- The moving half of a hidden hinge; it hangs a cabinet door on a removable pin.
- All sizes in mm from the pin's axis.
- Pin: 5 diameter, vertical, dropped in from above; its head rests on this part.
- Fixed barrel: 33 long, outer radius 5.15. This part must hold the pin above and below it.
- Door: flat inner face 7.5 in front of the axis, joined for good. The door's side flange passes 5.8 from the axis.
- Cabinet border: 13 behind the axis.
- Turns through 122° with the door.
- Load: the door weighs 6 kg, with its centre 250 from the pins. Three hinges 280 apart share it, but one may carry all the weight.
- Painted, indoors; 4,500 a year.

The pin needs support on both sides of the barrel, so the leaf is a U. Its web, 37 × 10, lies on the door, and two ears stand 34 apart, 1 more than the barrel.

The ears are rounded to a radius of 5 about the pin. They clear the door's flange by 0.8, and 2.35 of metal is left round the 5.3 hole.

The door's weight pulls the top hinge out and pushes the bottom one in with 59 N × 250 / 560 = 26 N. The full 59 N on one ear is still light work for S355, 1.5 thick.

A press tool blanks and bends the leaf. The hole is drilled afterwards, through both ears in one pass, because holes punched in the flat could end up out of line and bind the pin. The leaf is welded to the door and coated with it, with the pin holes masked.

The model, in OpenSCAD:

```openscad
// Door leaf. The origin is the middle of the web's face on the door, and z points out of the cabinet.
// The pin's axis runs along y, at z = -7.5.

$fn = 96;

T = 1.5;
BOX_D = 130;
DOOR_D = 22;
DOOR_Z = BOX_D + DOOR_D - T;  // inner face
PIN_RISE = 13;
PIN_Z = BOX_D + PIN_RISE;
PIN_HOLE = 5.3;
LEAF_H = 33;
EAR_D = 10;
EAR_SPAN = LEAF_H + 1;

rise = DOOR_Z - PIN_Z;

// A rectangle below y = 0 with its two upper corners rounded.
module round_top(width, depth, r) {
    hull() {
        for (s = [-1, 1])
            translate([s * (width / 2 - r), -r])
                circle(r);
        translate([-width / 2, -depth])
            square([width, depth - r]);
    }
}

// A channel whose web has its outer face on y = 0.
module channel(width, depth, t = T) {
    difference() {
        round_top(width, depth, 2 * t);
        translate([0, -t])
            round_top(width - 2 * t, depth, t);
    }
}

module ear_outline() {
    difference() {
        hull()
            for (s = [-1, 1])
                translate([0, s * rise])
                    circle(d = EAR_D);
        translate([0, -rise])
            circle(d = PIN_HOLE);
    }
}

intersection() {
    rotate([90, 0, 90])
        linear_extrude(2 * EAR_D, center = true)
            channel(EAR_SPAN + 2 * T, rise + EAR_D);
    rotate([90, 0, 0])
        linear_extrude(2 * EAR_SPAN, center = true)
            ear_outline();
}
```
